A robot's turret may make a whole turn because its dog pushes a small lever aside. Design the piece that finally stops that lever, 38° either side of its middle position.

Measure from the lever's pivot, with -y along the lever in its middle position.
- Lever: 20 thick, hub radius 21, nose radius 8 centred 78 from the pivot, straight flanks between. It lies on the same pad as your part.
- Pad: milled cast iron, 136 (x) by 72 (y), its middle at (0, -1), 36 mm of metal under it.
- The dog sweeps a radius of 254 about the turret's axis, at (-25, -298). Stay clear of it.

At the drive's peak torque the lever presses square to its flank with up to 37 kN. Factory hall, some dust. We need 60 a year.

The lever should land on a long flank, not on a corner, so I cut the bracket's two inner flanks to the lever's own outline, swung out by 38°. Each touches over about 47 mm. On 20 mm thickness, 37 kN is then 40 MPa on average, and more at the outer end, which S355 bears.

One plate holds both flanks. It covers the pad, 136 x 72, and is as thick as the lever. A round clearance of radius 22 frees the hub and leaves a 13 mm web behind it, which ties the two sides together. The front edge stays about 8 mm outside the dog's sweep.

The outline is flat, so it is cut by laser and then drilled. Four M10 screws, 108 x 44 apart, leave about 10 mm of steel beside the flanks. At 45 kN each they grip with roughly 27 kN by friction. A full-force stop can therefore slide the bracket until the screws bear in their holes; they then hold it in shear.

The part in CadQuery (millimetres):

```python
"""Stop bracket. Its two flanks are those of the lever, swung out.
The origin lies on the turret's axis, 186 below the pad; the lever's pivot stands at x 25, y 298."""

import math
import cadquery as cq

CLEARANCE = {3: 3.6, 4: 4.5, 5: 5.5, 6: 6.6, 8: 9, 10: 11, 12: 13.5, 16: 17.5, 20: 22}


def polar(r, angle):
    return r * math.cos(math.radians(angle)), r * math.sin(math.radians(angle))


STOP_PAD, STOP_T, STOP_PIVOT = 186, 20, (25, 298)
STOP_HUB, STOP_NOSE, STOP_REACH, STOP_SWING = 21, 8, 78, 38
STOP_TAPER = math.degrees(math.asin((STOP_HUB - STOP_NOSE) / STOP_REACH))

hub = cq.Vector(*polar(STOP_HUB, STOP_SWING - STOP_TAPER))
end = hub + cq.Vector(*polar(STOP_REACH, STOP_SWING - STOP_TAPER - 90))

pivot = cq.Workplane("XY", origin=(*STOP_PIVOT, STOP_PAD))
flanks = pivot.polyline([(end.x, end.y), (hub.x, hub.y), (-hub.x, hub.y), (-end.x, end.y)]).close().extrude(STOP_T)
drum = pivot.circle(STOP_HUB + 1).extrude(STOP_T)

bracket = (
    cq.Workplane("XY", origin=(STOP_PIVOT[0], 297, STOP_PAD))
    .rect(136, 72)
    .extrude(STOP_T)
    .edges("|Z")
    .fillet(6)
    .faces(">Z")
    .workplane(origin=(STOP_PIVOT[0], 297, STOP_PAD + STOP_T))
    .rarray(108, 44, 2, 2)
    .hole(CLEARANCE[10])
    .cut(flanks)
    .cut(drum)
)

result = bracket
```
